- One sheet of the core that carries the magnets of an 8-pole servo rotor; the stator has 12 slots.
- Datum: the shaft axis.
- Shaft: 28.00 mm ground seat, with one keyway 4.1 wide whose floor is 12.2 mm from the axis.
- Magnets: flat backs 17 mm wide, lying 22 mm from the axis, eight round the core, in two rows of 35 mm each.
- To cancel cogging, the second row stands 7.5 degrees round from the first, while the shaft has a single straight keyway.
- Torque: 18.3 N m peak, reversing, at up to 3000 rpm.
- The core is 70 mm long in all.
- Volume: 2,000 rotors a year, 280,000 sheets.

At 280,000 a year a progressive die pays, and one sheet should serve both magnet rows. Its tab therefore sits 3.75 degrees off a pole. Seventy sheets go on one way up and seventy turned over; the tabs line up in the keyway and the flats end up 7.5 degrees apart.

The outline is an octagon 44 mm across flats. Each flat is 18.2 mm wide, enough for a 17 mm magnet. The bore is 27.96 mm, so 0.04 mm of interference carries the torque. The tab, 4 mm wide and 1.6 high, only sets the angle and stays 0.2 mm off the keyway's floor.

Eight 4.5 mm holes on a 36 mm circle lie behind the middles of the flats, where the flux of each pole parts to both sides, so the yoke between poles stays whole. The steel is M400-50A, 0.5 mm thick.

CAD program (build123d, mm):

```python
"""Rotor lamination. Its tab lies half the skew off a pole, so the stack's second half is the same sheet turned over."""

import math
from build123d import *

def circle_of(diameter, count, first=0):
    turns = [math.radians(first + 360 * k / count) for k in range(count)]
    return [(diameter / 2 * math.cos(a), diameter / 2 * math.sin(a)) for a in turns]


SLOTS, POLES, SHEET = 12, 8, 0.5
ROTOR_FLATS, ROTOR_SEAT, ROTOR_FIT, ROTOR_TAB, ROTOR_HOLES = 44, 28, 0.04, (4, 1.6), (36, 4.5)  # the fit carries the torque, and the tab sets the skew
SKEW = 180 / math.lcm(SLOTS, POLES)  # the two rows of magnets stand half a period of the cogging apart, which cancels it

with BuildPart() as lamination:
    with BuildSketch():
        RegularPolygon(ROTOR_FLATS / 2, POLES, major_radius=False, rotation=180 / POLES)
        Circle((ROTOR_SEAT - ROTOR_FIT) / 2, mode=Mode.SUBTRACT)
        with PolarLocations(ROTOR_SEAT / 2, 1, 90 - SKEW / 2):
            Rectangle(2 * ROTOR_TAB[1], ROTOR_TAB[0])
        with Locations(*circle_of(ROTOR_HOLES[0], POLES)):
            Circle(ROTOR_HOLES[1] / 2, mode=Mode.SUBTRACT)
    extrude(amount=SHEET)

result = lamination.part
```
